- Fixes the top of a landing leg under a cargo drone's body. 240 a year.
- Datum: the point where the leg's axis meets the body's flat underside; x points outward, z up.
- The leg is a carbon tube of 25 mm that leans outward by 20 degrees from upright. Its top end lies 11 mm down its axis from the datum. A 4.2 mm hole faces -y, 19 mm down the axis.
- Four M5 bolts come down through the body and stand out by 9 mm, at 32.5 mm from the datum on +x, -x, +y and -y.
- Hard landing: 883 N upward, with about 60 N m of bending in the plane of the lean.
- In flight the batteries (32 kg) and the cargo (50 kg) hang on the four legs: about 360 N downward on each at 1.8 g.
- The leg must be replaceable after a crash. Wet grass and mud.

Flange, lean and clamp come in one piece, so the bolts are the only joint between clamp and body. It is milled from 6061-T6.

The flange is a 64 mm square with round corners, turned so that a corner lies round each bolt. It is 9 mm thick and tapped, which uses all of the bolt that stands out. If only the two bolts on x resist the 60 N m, over 65 mm, each sees about 920 N, light work for M5.

A neck leads from the flange into a 32 mm barrel at 20 degrees. The bore is 25.1 mm and holds 47 mm of leg. Its wall of about 3.5 mm is slit from 27 mm down, and two M4 screws in a side lug close it, so a broken leg slides out.

Opposite the lug, an M4 hole meets the hole in the leg. The tip of a short screw locates the leg there, and carries the load if the clamp slips. In a landing the leg's end stands on the bore's floor, so that load is the pull in flight, about 385 N along the leg. On the 4 mm tip and the leg's 1.5 mm wall it makes about 64 MPa, which wrapped carbon bears.

CAD program (CadQuery, mm):

```python
"""Leg socket."""

import math
import cadquery as cq

SIDE_ANGLES = (0, 90, 180, 270)
CLEAR = {3: 3.4, 4: 4.5, 5: 5.5, 6: 6.6, 8: 9}
LEAD_IN = 0.5
SLIP = 0.1  # play on the diameter of a clamped tube
SLIT = 2.5
BOLT_HALF = 23
LEG_D = 25
SPLAY = 20
FITTING_D, CLAMP_LUG_W, CLAMP_LUG_END, CLAMP_SCREW_Y, CLAMP_BLEND = 32, 16, 25.5, 21, 5.5
FLANGE_T, FLANGE_EAR_R, SOCKET_NECK, SOCKET_L, LEG_TOP = 9, 9, 24, 58, 11
SOCKET_SCREWS, SOCKET_SLIT_FROM = (-36, -51), 27
SOCKET_DOG = -19
TAN, COS = math.tan(math.radians(SPLAY)), math.cos(math.radians(SPLAY))


def polar(r, angle):
    return r * math.cos(math.radians(angle)), r * math.sin(math.radians(angle))


def turned(point, angle):
    (x, y), (c, s) = point, polar(1, angle)
    return x * c - y * s, x * s + y * c


def leaning(shape):
    """Turns z to run up the leg."""
    return shape.rotate((0, 0, 0), (0, 1, 0), -SPLAY)


def edges_at(points):
    first, second = [cq.selectors.NearestToPointSelector(p) for p in points]
    return first + second


def clamp(start, end):
    """Round a leg, with the lug for its pinch screws toward +y."""
    r, half = FITTING_D / 2, CLAMP_LUG_W / 2
    corner_y = math.sqrt(r**2 - half**2)
    return (
        cq.Workplane("XY", origin=(0, 0, start))
        .circle(r)
        .extrude(end - start)
        .moveTo(0, CLAMP_LUG_END / 2)
        .rect(CLAMP_LUG_W, CLAMP_LUG_END)
        .extrude(end - start)
        .edges(edges_at([(s * half, corner_y, (start + end) / 2) for s in (1, -1)]))
        .fillet(CLAMP_BLEND)
    )


def clamp_slit(start, end):
    """From the lug's end into the bore, between two heights on the leg's axis."""
    return (
        cq.Workplane("XZ")
        .center(0, (start + end) / 2)
        .slot2D(abs(end - start), SLIT, 90)
        .extrude(-CLAMP_LUG_END)
    )


def clamp_screws(heights):
    """Across a slit: clear on the head's side, tapped on the other."""
    places = [(CLAMP_SCREW_Y, z) for z in heights]
    clear = cq.Workplane("YZ").pushPoints(places).circle(CLEAR[4] / 2).extrude(CLAMP_LUG_W / 2)
    tapped = cq.Workplane("YZ").pushPoints(places).circle(4 / 2).extrude(-CLAMP_LUG_W / 2 - 1)
    return clear.union(tapped)


def leg_dog(height):
    """Opposite the lug: its tip stands in a hole of the leg, locates the fitting and carries the load if the clamp slips."""
    return cq.Workplane("XZ").center(0, height).circle(4 / 2).extrude(FITTING_D / 2)


def leg_bore():
    """Flat-bottomed, with a lead-in at the leg's end."""
    r = (LEG_D + SLIP) / 2
    return (
        cq.Workplane("XZ")
        .polyline([
            (0, -LEG_TOP),
            (r, -LEG_TOP),
            (r, -SOCKET_L + LEAD_IN),
            (r + LEAD_IN, -SOCKET_L),
            (0, -SOCKET_L),
        ])
        .close()
        .revolve(360, (0, 0, 0), (0, 1, 0))
    )


FLANGE_BOLT_R = BOLT_HALF * math.sqrt(2)
FLANGE_BOLTS = [polar(FLANGE_BOLT_R, a) for a in SIDE_ANGLES]


def on_leg(x, z):
    return turned((x, z), SPLAY)


def flange(depth):
    side = 2 * (BOLT_HALF + FLANGE_EAR_R)
    return (
        cq.Workplane("XY")
        .rect(side, side)
        .extrude(-depth)
        .edges("|Z")
        .fillet(FLANGE_EAR_R)
        .rotate((0, 0, 0), (0, 0, 1), 45)
    )


def make_leg_socket():
    """From where the leg's axis meets the body's underside."""
    r = FITTING_D / 2
    left, right = [s * r / COS + FLANGE_T * TAN for s in (-1, 1)]
    neck = (
        cq.Workplane("XZ")
        .polyline([
            (-FLANGE_BOLT_R, 0),
            (FLANGE_BOLT_R, 0),
            (FLANGE_BOLT_R, -FLANGE_T),
            (right, -FLANGE_T),
            on_leg(r, -SOCKET_NECK),
            on_leg(-r, -SOCKET_NECK),
            (left, -FLANGE_T),
            (-FLANGE_BOLT_R, -FLANGE_T),
        ])
        .close()
        .extrude(r, both=True)
        .edges(edges_at([(left, 0, -FLANGE_T), (right, 0, -FLANGE_T)]))
        .fillet(CLAMP_BLEND)
    )
    bolts = cq.Workplane("XY").pushPoints(FLANGE_BOLTS).circle(5 / 2).extrude(-FLANGE_T - 3)
    return (
        neck.intersect(flange(SOCKET_L))
        .union(flange(FLANGE_T))
        .union(leaning(clamp(-SOCKET_L, -SOCKET_NECK)))
        .cut(leaning(clamp_slit(-SOCKET_SLIT_FROM, -SOCKET_L - 5)))
        .cut(leaning(leg_bore()))
        .cut(leaning(clamp_screws(SOCKET_SCREWS)))
        .cut(leaning(leg_dog(SOCKET_DOG)))
        .cut(bolts)
    )


result = make_leg_socket()
```
